This tray carries one parcel of up to 5 kg on a low sorting robot and sheds it over the left side. Datum: centre of the tray's underside, X forward, Y left, Z up.

- It lies on a flat metal carrier, open round the centre, and on four 16 mm rubber rests at (±162,±60), all at Z 0.
- Four metal sleeves hold it at (±40,−10) and (±40,90). Each has a 12 mm body and an 18 × 1.3 mm flange whose top is at Z 3.
- It tips 55.5° about a line at Y 150, Z −36. The robot's side is at Y 192 and its deck at Z −10.

Tipped, the edge must reach 25 mm beyond that side. A 300 × 200 mm carton lies flat. The robot starts and brakes at 1.5 m/s². Parcels fall in from 100 mm. Feed belts pass at Z 84. We need 2,000 a year.

A shallow dish does the job: a flat floor for cartons, low sides to slide over, and high ends against braking. At 2,000 a year a mould pays, so it is ABS with an even wall of about 3 mm. The sloping sides give the draft.

The floor is 352 × 266 mm inside with 84 mm corners; a 300 × 200 mm carton clears them by 7 mm. The sides climb at about 31° to a lip 30 mm up and 185 mm out. Tipped 55.5°, that lip is at about Y 224, 32 mm beyond the robot, and the side still falls about 24°.

The ends sweep up to about 59 mm, below the belts. An upright 1.5 mm land blunts the rim.

Four 12.3 mm holes with recesses 18.3 mm wide and 1.3 mm deep take the sleeves flush, so parcels don't catch. The underside is flat over carrier and rests. The sprue's pip is at its centre, in the carrier's opening.

The model, in CadQuery:

```python
"""Tray. Here Z 0 is the ground, and the tray's underside lies at Z 141."""

import cadquery as cq

LENGTH = 500
WIDTH = 384
WALL, DRAFT = 3, 1.5
DECK_Z = 131
REST_H = 10
TRAY_Z = DECK_Z + REST_H
TRAY_ROWS = [(TRAY_Z, 177, 134, 85, 0.25), (152, 202, 155, 108, 0.25), (170, 227, 185, 142, 0.4), (204, 246, 235, 215, 0.9)]
LIP_Z, LIP_FLAT, SWEEP_END, RIM_LAND = 171, 270, (255, 207), 1.5
ARM_X, TRAY_SCREW_Y, TRAY_PIP_D = 40, (-10, 90), 3.4  # four sleeves on 80 x 100
SLEEVE_FLANGE = (18, 1.3)
SLEEVE_D = 12
SLEEVE_PLAY = 0.3
TRAY_SCREWS = [(x, y) for x in (-ARM_X, ARM_X) for y in TRAY_SCREW_Y]
SHEET = 3.04


def level(z):
    return cq.Workplane("XY", origin=(0, 0, z))


def dish(wall):
    """The tray's outside, or with a wall its hollow."""
    rows = []
    for z, half_length, half_width, radius, share in TRAY_ROWS:
        inset = share * wall
        row = (
            cq.Sketch()
            .rect(2 * (half_length - inset), 2 * (half_width - inset))
            .vertices()
            .fillet(radius - inset)
        )
        rows.append(row.moved(cq.Location((0, 0, z + wall))))
    wires = [face.outerWire() for row in rows for face in row]
    return cq.Workplane(obj=cq.Solid.makeLoft(wires))


def over_rim():
    """All that lies above the tray's rim: level along the lips, sweeping up at both ends."""
    x, z = SWEEP_END
    return (
        cq.Workplane("XZ", origin=(0, WIDTH, 0))
        .moveTo(0, LIP_Z)
        .lineTo(LIP_FLAT / 2, LIP_Z)
        .tangentArcPoint((x, z), relative=False)
        .lineTo(LENGTH, z)
        .lineTo(LENGTH, 2 * z)
        .lineTo(0, 2 * z)
        .mirrorY()
        .extrude(2 * WIDTH)
    )


def tray_body():
    """The dish up to its rim, where an upright land blunts the edge."""
    body = dish(0).cut(over_rim().translate((0, 0, -RIM_LAND)))
    for face in body.faces().filter(lambda f: f.normalAt().z > 0.5).vals():
        body = body.union(cq.Workplane(obj=cq.Solid.extrudeLinear(face, cq.Vector(0, 0, RIM_LAND))))
    return body


tray = tray_body().cut(dish(WALL))
# the sprue's pip
tray = tray.union(level(TRAY_Z).circle(TRAY_PIP_D / 2).extrude(-SHEET, taper=DRAFT))
tray = (
    tray.copyWorkplane(level(TRAY_Z + WALL))
    .pushPoints(TRAY_SCREWS)
    .cboreHole(SLEEVE_D + SLEEVE_PLAY, SLEEVE_FLANGE[0] + SLEEVE_PLAY, SLEEVE_FLANGE[1], WALL)
)

result = tray
```
